- Closes the bottom of a hydrazine tank, traps its bladder's rim and leads the fuel out.
- Datum: the bung's underside on the tank axis, resting on six 14 mm insulating bushes on a 94 mm circle.
- Above: a 110 mm titanium boss with a 56 mm bore and a recess 72 mm wide, 4 mm deep. It has six M6 and six M5 threads alternating on the 94 mm circle. The M6 screws come up through the bushes; the M5 hold the bung before mounting.
- Bladder rim in the recess: a 2 mm web with a bead 3 mm wide and 4.6 mm high, 68 mm mean diameter.
- Second seal: O-ring 77 × 2.5.
- Inside: a standpipe, 15.875 mm outside.
- Below: a 30 mm hole in the deck, then a 9.525 × 0.9 titanium tube starting 22 mm under the datum.
- 24 bar; 16 a year.

Fuel, boss and tube all suit titanium grade 2, which also lets the tube be welded on. The bung is turned from both ends; the seal groove is milled and the holes drilled in a jig.

A land 64 mm wide and 2.4 mm high enters the boss's recess. It leaves 1.6 mm for the 2 mm web, a squeeze of a fifth, while the bead is pressed from 4.6 to 4 mm. The O-ring groove outside it is 1.9 mm deep.

The flange is 7 mm thick, with 5.1 mm under the groove. Bending is greatest in the middle, where flange and land together are 9.4 mm thick: 1.25 × 2.4 × (47 / 9.4)² = 75 MPa. The stress is higher under the groove, whose inner edge lies 38.1 mm from the axis: 1.25 × 2.4 × (47² − 38.1²) / 5.1² = 87 MPa, against a yield of 275.

Six countersunk M5 screws lie flush below, so the tank can be pressure-tested before it is mounted. At 24 bar each screw then holds about 2.2 kN. A 16 mm socket takes the standpipe, and a 22 mm stub reaches through the deck to the tube.

The part in CadQuery (millimetres):

```python
"""Tank bung. Clamps the bladder's flange under the boss with its own six screws, so a tank is proved before it is mounted."""

from math import ceil
import cadquery as cq

CLEAR = {3: 3.4, 4: 4.5, 5: 5.5, 6: 6.6}
LEAD_IN = 0.5
SINK_D = 11.4  # for ISO 10642 M5
BOSS_FLANGE_D = 110
BOSS_PCD = 94
BUNG_T = 7
BUNG_STUB = 22
BUNG_HUB_D = 24
BUNG_H = 22
BUNG_SOCKET = 10
LAND_D = 64
LAND_H = 2.4
TANK_SEAL_D, TANK_SEAL_CORD, TANK_GROOVE_W, TANK_GROOVE_H = 77, 2.5, 3.3, 1.9  # second seal, outside the bead
PIPE_D = 15.875
FEED_D = 9.525
FEED_BORE = 7.5

BUNG_OUTSIDE = [
    (FEED_D / 2, -BUNG_STUB), (FEED_D / 2, -3), (FEED_D / 2 + 3, 0),
    (BOSS_FLANGE_D / 2, 0), (BOSS_FLANGE_D / 2, BUNG_T), (LAND_D / 2, BUNG_T),
    (LAND_D / 2, BUNG_T + LAND_H - LEAD_IN), (LAND_D / 2 - LEAD_IN, BUNG_T + LAND_H), (BUNG_HUB_D / 2, BUNG_T + LAND_H),
    (BUNG_HUB_D / 2, BUNG_H - 2), (BUNG_HUB_D / 2 - 2, BUNG_H),
]
BUNG_INSIDE = [
    (FEED_BORE / 2, -BUNG_STUB), (FEED_BORE / 2, BUNG_H - BUNG_SOCKET), (ceil(PIPE_D) / 2, BUNG_H - BUNG_SOCKET),
    (ceil(PIPE_D) / 2, BUNG_H),
]

flange_top = cq.Workplane("XY", origin=(0, 0, BUNG_T))
flange_underside = cq.Workplane(cq.Plane(origin=(0, 0, 0), xDir=(1, 0, 0), normal=(0, 0, -1)))

bung = (
    cq.Workplane("XZ")
    .polyline(BUNG_OUTSIDE + BUNG_INSIDE[::-1])
    .close()
    .revolve(360, (0, 0, 0), (0, 1, 0))
    .copyWorkplane(flange_top)
    .circle((TANK_SEAL_D + TANK_SEAL_CORD + TANK_GROOVE_W) / 2)
    .circle((TANK_SEAL_D + TANK_SEAL_CORD - TANK_GROOVE_W) / 2)
    .cutBlind(-TANK_GROOVE_H)
    .copyWorkplane(flange_top)
    .polarArray(BOSS_PCD / 2, 0, 360, 6)
    .hole(CLEAR[6])
    .copyWorkplane(flange_underside)
    .polarArray(BOSS_PCD / 2, 30, 360, 6)
    .cskHole(CLEAR[5], SINK_D, 90)
)

result = bung
```
